- Keeps fingers off a motor's fan and guides its air onto the housing fins.
- Datum: the motor's rear face, z = 0, positive toward the fan.
- Fan: 120 mm across, z = 17 to 37, at 2,800 rpm; the shaft ends at z = 40.5.
- Supports on the end shield: two side lugs, faces 68.1 mm from the shaft, with M4 threads at z = 10; four ears at 45°, 11 mm wide, with flat ends rounded by 2.75 mm at the edges, reaching 79.9 mm from the shaft, z = 0 to 8.
- Fins: within 67 mm of the shaft back to z = −10, then higher.
- Air: 11 l/s, in at the end and out toward the fins.
- It carries an 18 mm direction marker in the middle of the end, and two labels of 70 × 21 mm, one behind the other, on top.
- Room: 75 mm down to the base, 90 mm to each side, 80 mm beyond the rear face.
- Yearly need 20,000, for rooms up to 40 °C.

Air has to get in where fingers must not. The end has 150 holes of 6 mm in six rings, 150 × 28.3 = 4,240 mm² in all, so 11 l/s enters at 2.6 m/s. The innermost ring stays clear of the 18 mm marker, which sits on a small flat in the domed end.

The section is a square with bowed sides, 142 mm across, and clears the base by 4 mm. Its round corners fit over the four ears, which centres the cover, so two screws at the sides are enough. With an even wall the play would be 0.1 mm at the middle of each ear, but the ears end flat and the corner is an arc, so 3 mm to either side they would overlap by 0.07 mm. I therefore make the corner's inside radius 1 mm smaller, 24.5 mm at the open end, which moves the inside of the corner out by 0.18 mm. That leaves 0.28 mm at the middle of each ear and 0.1 mm at the tightest spots, and the wall there is still 2.3 mm.

It is 59 mm long. That leaves room for both labels and takes the open end 9 mm past the motor's rear face, just short of where the fins rise, so the air is released onto them.

I mould it in glass-filled PA6, which is stiff at a wall of 2.5 mm. The sides have 1° of draft.

The model, in FreeCAD:

```python
"""Fan cover.

Here z runs from the tip of the dome, before its flat is cut, toward the motor, whose rear face is at z = 50.
"""

import math
import FreeCAD as App
import Part
from FreeCAD import Vector

CLEAR = {4: 4.5, 5: 5.5, 6: 6.6, 8: 9}
COVER_HALF, COVER_SIDE_R, COVER_CORNER_R = 71, 200, 28
COVER_LEN, COVER_WALL, COVER_DRAFT, COVER_DOME_R, COVER_EDGE_R = 59, 2.5, 1, 450, 8
COVER_SCREW_Y, COVER_SCREW_ANGLES = 40, (0, 180)
GRILLE_RINGS, GRILLE_R, GRILLE_STEP, GRILLE_HOLE = (10, 16, 22, 28, 34, 40), 12.5, 7.7, 6
MARKER_SEAT = 0.3
CORNER_EASE = 1  # taken off the inside corner radius, to clear the flat ends of the ears
Z_AXIS = Vector(0, 0, 1)


def cushion(half, side_r, corner_r, z):
    """A square with bowed sides and round corners."""
    bow = side_r - half
    # The corner arc is centred on the diagonal and tangent to both sides
    corner = math.sqrt((side_r - corner_r)**2 / 2 - bow**2 / 4) - bow / 2
    angle = math.atan2(corner, corner + bow)
    x, y = side_r * math.cos(angle) - bow, side_r * math.sin(angle)
    middle = corner + corner_r / math.sqrt(2)
    edges = []
    for turn in range(0, 360, 90):
        rotation = App.Rotation(Z_AXIS, turn)
        for points in (((x, -y), (half, 0), (x, y)), ((x, y), (middle, middle), (y, x))):
            arc = Part.Arc(*[rotation.multVec(Vector(px, py, z)) for px, py in points])
            edges.append(arc.toShape())
    return Part.Wire(edges)


def cover_body(inset, ease=0):
    """The solid form of the fan cover, that far inside its skin, with ease taken off its corner radius."""
    draft = COVER_LEN * math.tan(math.radians(COVER_DRAFT))
    sections = [
        cushion(COVER_HALF - i, COVER_SIDE_R - i, COVER_CORNER_R - i - ease, z)
        for i, z in ((inset, COVER_LEN), (inset + draft, 0))
    ]
    body = Part.makeLoft(sections, True, True)
    # The sphere is turned to keep its poles and seam off the dome
    dome = Part.makeSphere(COVER_DOME_R - inset)
    dome.rotate(Vector(0, 0, 0), Vector(1, 0, 0), 90)
    dome.translate(Vector(0, 0, COVER_DOME_R))
    body = body.common(dome)
    dome_face = [f for f in body.Faces if isinstance(f.Surface, Part.Sphere)][0]
    return body.makeFillet(COVER_EDGE_R - inset, dome_face.Edges)


def cover_side(y):
    """How far the middle of the cover's side lies from the shaft, at z = y."""
    return COVER_HALF - (COVER_LEN - y) * math.tan(math.radians(COVER_DRAFT))


def cover_moulding():
    cover = cover_body(0).cut(cover_body(COVER_WALL, CORNER_EASE))
    below = Part.makeBox(
        4 * COVER_HALF, 4 * COVER_HALF, COVER_LEN,
        Vector(-2 * COVER_HALF, -2 * COVER_HALF, MARKER_SEAT - COVER_LEN),
    )
    cover = cover.cut(below)
    holes = []
    for ring, count in enumerate(GRILLE_RINGS):
        radius = GRILLE_R + ring * GRILLE_STEP
        start = 90 if ring % 2 else 0
        for i in range(count):
            angle = math.radians(start + i * 360 / count)
            position = Vector(radius * math.cos(angle), radius * math.sin(angle), 0)
            holes.append(Part.makeCylinder(GRILLE_HOLE / 2, 10, position))
    return cover.cut(holes)


cover = cover_moulding()
for a in COVER_SCREW_ANGLES:
    outward = App.Rotation(Z_AXIS, a).multVec(Vector(1, 0, 0))
    start = outward * (cover_side(COVER_SCREW_Y) - 2 * COVER_WALL) + Vector(0, 0, COVER_SCREW_Y)
    cover = cover.cut(Part.makeCylinder(CLEAR[4] / 2, 4 * COVER_WALL, start, outward))

result = cover
Part.show(result)
```
